An underwater vehicle dives and rolls by tilting a wing on each side. This is the starboard blade. Measure from its root face and the tilt axis.

- It is carried by a steel tube on the tilt axis, 22.2 mm outside, reaching from the root face 150 mm into the blade.
- Two M5 button screws, heads 9.5 mm, come from below and seat on the tube at 28 and 41 mm from the root.
- Load: 120 N up or down, 302 mm out and 25 mm behind the axis.
- It tilts ±45° beside the hull, so the root face must be flat and square to the axis.
- The tip lies within 790 mm of the root. Plan area at least 0.115 m².
- It should weigh about what it displaces in sea water, and keep doing so at 30 m.
- 20 a year.

A hollow blade would need ballast and could flood. Solid ABS, at about 1.05 kg/l, is nearly neutral in sea water and has no air to crush. I rout it from both sides of a slab and then drill it for the tube.

The load comes from either side, so the section is symmetrical and 12% thick, with a 1.6 mm blunt trailing edge that survives handling. Chords of 256 and 118 mm over 698 mm give 0.13 m². The taper keeps area near the root, where it bends the tube less.

The root is 31 mm thick. The 22.5 mm bore, 151 deep, leaves over 4 mm of plastic above and below it there, and about 2.4 mm at its far end. The 0.14 mm gap round the tube takes glue. Two 10 mm holes in the underside let the screw heads down to the steel.

Beyond the tube the blade carries 120 × 0.152 = 18 N m on roughly 12 cm³ of section modulus, or 1.5 MPa.

CAD program (CadQuery, mm):

```python
"""Starboard wing."""

import math
import cadquery as cq

WING_X = 734
WING_ROOT, WING_TIP = 158, 856
ROOT_LEAD, ROOT_CHORD, TIP_LEAD, TIP_CHORD = 646, 256, 789, 118
WING_THICKNESS, WING_EDGE = 0.12, 1.6  # NACA 0012 with a blunt trailing edge
STUB_SCREWS = [28, 41]
SPAR = 150


def foil(share, thickness, edge):
    """Half thickness of a four-digit section at a share of its chord."""
    return 5 * thickness * (0.2969 * math.sqrt(share) - 0.126 * share - 0.3516 * share ** 2 + 0.2843 * share ** 3 - 0.1036 * share ** 4) + share * edge / 2


def foil_points(lead, chord, thickness, edge):
    shares = [(k / 14) ** 2 for k in range(15)]
    side = [(lead + chord * s, foil(s, thickness, edge)) for s in shares]
    return side[::-1] + [(x, -y) for x, y in side[1:]]


root = foil_points(ROOT_LEAD - WING_X, ROOT_CHORD, ROOT_CHORD * WING_THICKNESS, WING_EDGE)
tip = foil_points(TIP_LEAD - WING_X, TIP_CHORD, TIP_CHORD * WING_THICKNESS, WING_EDGE)

blade = (
    cq.Workplane("XZ")
    .spline(root, parameters=list(range(29)))
    .close()
    .workplane(offset=-(WING_TIP - WING_ROOT))
    .spline(tip, parameters=list(range(29)))
    .close()
    .loft(ruled=True)
)

spar_hole = cq.Workplane("XZ").circle(22.5 / 2).extrude(-(SPAR + 1))
screw_holes = (
    cq.Workplane("XY", origin=(0, 0, -16))
    .pushPoints([(0, y) for y in STUB_SCREWS])
    .circle(10 / 2)
    .extrude(10)
)

result = blade.cut(spar_hole).cut(screw_holes)
```
